Background: each tray of a folding backgammon case has a covered frame whose inner faces still show raw edges and screw seats. This part finishes those faces.

- Inside of the covered frame: 351 × 221 mm
- Heights from the tray's underside: playing surface 4.5 mm, rim 26 mm; the rim's rounding starts at 24.5 mm
- The playing surface and the channel floor are 350.4 mm long and centred; the gap at their ends must not show
- One tray has four 10 mm screw seats in its front wall, centred 13 mm up, at 48.2 and 71 mm either side of the middle; they must be hidden
- A storage channel runs along the front wall, behind a divider
- Checkers and dice rub against the faces
- The finished inside must be at least 349 × 219 mm
- 10,000 a year, two in each case

The lining has to hide things and take up almost no room. I use 0.5 mm PU leatherette, which leaves 350 × 220 mm inside.

It is one die-cut strip, folded at all four corners, so no corner has a joint. The ends butt with a 0.3 mm gap in the middle of the front wall, behind the divider and away from the field.

The strip is 20 mm high. It stands on the playing surface at 4.5 mm and stops at 24.5 mm, where the rim starts to round; any higher and its edge would lift off the curve. That height covers the screw seats, which lie between 8 and 18 mm.

The floor pieces end 0.3 mm short of the frame. The 0.5 mm strip stands over that gap and 0.2 mm of their edge.

The model, in CadQuery:

```python
"""Lining. z = 0 is the playing surface, 4.5 mm above the tray's underside; the front wall is at -Y."""

import cadquery as cq

LENGTH, WIDTH, HEIGHT = 370, 240, 26
HIDE = 0.5  # thickness of the leatherette
CORE, EASE = 8.5, 1  # pine wall and the radius of its edges
FLOOR = 3
BACKER = 0.5
SEAM = 0.3  # left between two cut edges
WALL, DECK = CORE + 3 * HIDE, HIDE + FLOOR
FIELD_Z = DECK + BACKER + HIDE
INNER_L, INNER_W, LINING_H = LENGTH - 2 * WALL, WIDTH - 2 * WALL, HEIGHT - FIELD_Z - EASE - HIDE

inner = (
    cq.Workplane("XY")
    .rect(INNER_L, INNER_W)
    .extrude(LINING_H)
    .edges("|Z")
    .fillet(HIDE)
)
seam = cq.Workplane("XY").center(0, -WIDTH / 2).rect(SEAM, WIDTH).extrude(LINING_H)

lining = (
    cq.Workplane("XY")
    .rect(INNER_L + 2 * HIDE, INNER_W + 2 * HIDE)
    .extrude(LINING_H)
    .edges("|Z")
    .fillet(2 * HIDE)
    .cut(inner)
    .cut(seam)
)

result = lining
```
